This is the lower front cover of a hospital delivery cart. Datum: the floor under the middle of the drive axle; x right, y forward, z up, in mm.

- Meets a rear skirt flush at y -50: 500 wide at z 22, leaning in 3° up to z 118, then drawn in to 478 wide at its top, z 136. Tabs inside the wall take M4 screws at y -36, z 70.
- Rests on four M4 standoffs, tops at z 123: (±212, 170) and (±72, 224).
- A laser scanner looks out between z 126 and 143, from y 130 forward.
- Clear the wheels (170 diameter, out to x ±231), castors sweeping a 69 radius round (±166, 172) up to z 75, and 16 mm posts at (±192, 141) and (±192, 203).
- A contact strip is taped round the nose from z 24 to 64, back to y 88. Its lead enters on the right at y 99, z 45.
- Nothing beyond y 280.
- Knocks from feet; daily disinfectant. 500 a year.

A curved shell with an inward flange, at 500 a year, suits injection moulding. PC-ABS takes knocks; the disinfectant must be tried on it.

The neighbour's 3° lean serves as draft. Every step, including the nose's setback of 5 mm above the strip, goes inward with height, so the shell draws straight off its core. The wall is 3 mm. Inside it the castors swing about 4 mm clear.

The top flange lies on the standoffs, so its upper face is at 126, just under the scanner's view. Behind y 130 it climbs to 136. It is cut away round the wheels, and two slots 20 mm wide pass the posts with 2 mm to spare. Two ribs at x ±140 tie flange to wall at the nose; they are under 1.8 mm thick to limit sink marks.

The holes for the tabs and the strip's lead face sideways. They are drilled afterwards, which saves slides in the mould.

The model, in FreeCAD:

```python
"""Front skirt."""

import FreeCAD as App
import Part
from FreeCAD import Vector
from math import asin, cos, degrees, radians, sin, tan

SIDES = (1, -1)
CLEAR = {3: 3.4, 4: 4.5, 5: 5.5, 6: 6.6, 8: 9}  # clearance holes; a hole of the screw's own size is tapped
BASE_W, BASE_L = 500, 530
END_FLAT, BOW_R, CORNER_R = 60, 500, 100  # each end: half of its flat middle, its bow, its corners
SHELL_T = 3
SHELL_LEAN = 3
SKIRT_Z, SKIRT_CREASE, SKIRT_TOP = 22, 118, 136
BUMPER_Z, BUMPER_NOSE = (65, 85), 5
DECK_Z = 228
UPPER_INSET = 12
SLOT_Z, SLOT_Y = (126, 143), (110, 130)  # the scanner's slot, and where it runs out at the sides
SEAM_Y, SEAM_GAP = -50, 0.5
SKIRT_OPENING = (456, 430, 120)
WHEEL_WAY = (468, 170, 4)
SHELL_SCREWS = [(s * x, y) for s in SIDES for x, y in ((212, 170), (72, 224))]
GUSSET_X, GUSSET_T, GUSSET_H, GUSSET_REACH = (-140, 140), 1.8, 24, 16
TAB_Z = (70, 178)
TAB_PITCH = 28
STRIP_LEAD = (99, 45)
POST_D = 16
CASTOR_HX = 61.5  # bolt holes apart, along the plate's length
CASTOR_HY = 51.5  # bolt holes apart, along its width
CASTOR_HOLES = (CASTOR_HY, CASTOR_HX)
CASTOR_Y = (172, -166)
ARM_X = 140.5
FAR = 700


def slope(angle):
    return tan(radians(angle))


def prism(points, way):
    """A solid from a closed polygon, extruded along a vector."""
    return Part.Face(Part.makePolygon(points + points[:1])).extrude(way)


def oblong(width, length, radius):
    """An upright block with round corners, centred on the origin."""
    block = Part.makeBox(width, length, DECK_Z, Vector(-width / 2, -length / 2, 0))
    return block.makeFillet(radius, [e for e in block.Edges if e.BoundBox.ZLength > 1])


def lean_in(z):
    return (z - SKIRT_Z) * slope(SHELL_LEAN)


SKIRT_TOP_INSET = UPPER_INSET - 1
FRONT_SKIRT = ((SKIRT_Z, 0, 0), (BUMPER_Z[0], lean_in(BUMPER_Z[0]), 0), (BUMPER_Z[1], lean_in(BUMPER_Z[1]), BUMPER_NOSE),
               (SKIRT_CREASE, lean_in(SKIRT_CREASE), BUMPER_NOSE), (SKIRT_TOP, SKIRT_TOP_INSET, BUMPER_NOSE))
BOW_CENTRE = BASE_L / 2 - BOW_R


def base_plan(z, inset, nose, back):
    """The front of the base seen from above: a flat end that bows back into round corners."""
    turn = degrees(asin((BASE_W / 2 - CORNER_R - END_FLAT) / (BOW_R - CORNER_R)))
    bow = (END_FLAT, BOW_CENTRE)
    corner = (BASE_W / 2 - CORNER_R, BOW_CENTRE + (BOW_R - CORNER_R) * cos(radians(turn)))

    def spot(side, centre, radius, angle):
        return Vector(side * (centre[0] + radius * sin(radians(angle))), centre[1] + radius * cos(radians(angle)) - nose, z)

    def bow_arc(side, angles):
        return Part.Arc(*[spot(side, bow, BOW_R - inset, a) for a in angles]).toShape()

    def corner_arc(side, angles):
        return Part.Arc(*[spot(side, corner, CORNER_R - inset, a) for a in angles]).toShape()

    tips = [spot(side, bow, BOW_R - inset, 0) for side in SIDES]
    flanks = [spot(side, corner, CORNER_R - inset, 90) for side in SIDES]
    ends = [Vector(p.x, back, z) for p in flanks]
    return Part.Wire([
        bow_arc(1, (0, turn / 2, turn)),
        corner_arc(1, (turn, 50, 90)),
        Part.makeLine(flanks[0], ends[0]),
        Part.makeLine(ends[0], ends[1]),
        Part.makeLine(ends[1], flanks[1]),
        corner_arc(-1, (90, 50, turn)),
        bow_arc(-1, (turn, turn / 2, 0)),
        Part.makeLine(tips[1], tips[0]),
    ])


def hull(rows, depth=0):
    """The solid within the rows, depth under their skin; it runs past the seam by depth."""
    back = SEAM_Y + SEAM_GAP / 2 - depth
    return Part.makeLoft([base_plan(z, inset + depth, nose, back) for z, inset, nose in rows], True, True)


def over_skirt(depth=0):
    """All that lies over the skirt's top, lowered by depth."""
    steps = [(-FAR, FAR), (-FAR, SKIRT_TOP - depth), (SLOT_Y[0], SKIRT_TOP - depth),
             (SLOT_Y[1], SLOT_Z[0] - depth), (FAR, SLOT_Z[0] - depth), (FAR, FAR)]
    return prism([Vector(-FAR, y, z) for y, z in steps], Vector(2 * FAR, 0, 0))


def gussets(rows, top):
    """Ribs that tie a shell's flange to its wall."""
    wall = BASE_L / 2 - rows[-1][1] - rows[-1][2] - SHELL_T
    side_view = [(wall - 2 * GUSSET_REACH, top + 1), (wall + GUSSET_REACH, top + 1), (wall + GUSSET_REACH, top - GUSSET_H)]
    reach = prism([Vector(-FAR, y, z) for y, z in side_view], Vector(2 * FAR, 0, 0))
    inside = hull(rows, SHELL_T / 2)
    ribs = []
    for x in GUSSET_X:
        section = [(x + GUSSET_T / 2, top + 1), (x - GUSSET_T / 2, top + 1), (x - GUSSET_T / 3, top - GUSSET_H), (x + GUSSET_T / 3, top - GUSSET_H)]
        rib = prism([Vector(px, 0, pz) for px, pz in section], Vector(0, FAR, 0))
        ribs.append(rib.common(reach).common(inside))
    return ribs


def post_way(x, y):
    """A slot with round ends around a castor's pair of posts."""
    radius, pitch = POST_D / 2 + 2, CASTOR_HOLES[1]
    slot = Part.makeBox(2 * radius, pitch, DECK_Z, Vector(x - radius, y - pitch / 2, 0))
    ends = [Part.makeCylinder(radius, DECK_Z, Vector(x, y + s * pitch / 2, 0)) for s in SIDES]
    return slot.multiFuse(ends).removeSplitter()


def skirt_moulding():
    rows, top = FRONT_SKIRT, SLOT_Z[0]
    skirt = hull(rows).cut(over_skirt())
    skirt = skirt.cut(hull(rows, SHELL_T).cut(over_skirt(SHELL_T)))
    skirt = skirt.multiFuse(gussets(rows, top - SHELL_T)).removeSplitter()
    skirt = skirt.cut(oblong(*SKIRT_OPENING))
    skirt = skirt.cut(oblong(*WHEEL_WAY))
    for x, y in SHELL_SCREWS:
        skirt = skirt.cut(Part.makeCylinder(CLEAR[4] / 2, 3 * SHELL_T, Vector(x, y, top - 1.5 * SHELL_T)))
    for side in SIDES:
        skirt = skirt.cut(post_way(side * POST_X, CASTOR_Y[0]))  # the flange clears the posts
    return skirt.removeSplitter()


def flank_hole(side, y, z):
    """A hole square to the base's leaning side."""
    out = Vector(side * cos(radians(SHELL_LEAN)), 0, sin(radians(SHELL_LEAN)))
    centre = Vector(side * (BASE_W / 2 - lean_in(z)), y, z)
    return Part.makeCylinder(CLEAR[4] / 2, 4 * SHELL_T, centre - out * (2 * SHELL_T), out)


POST_X = ARM_X + CASTOR_HOLES[0]
moulding = skirt_moulding()
holes = [flank_hole(side, SEAM_Y + TAB_PITCH / 2, TAB_Z[0]) for side in SIDES] + [flank_hole(1, *STRIP_LEAD)]

shell = moulding
for hole in holes:
    shell = shell.cut(hole)  # for the joining tabs and the bumper's lead

result = shell.removeSplitter()
Part.show(result)
```
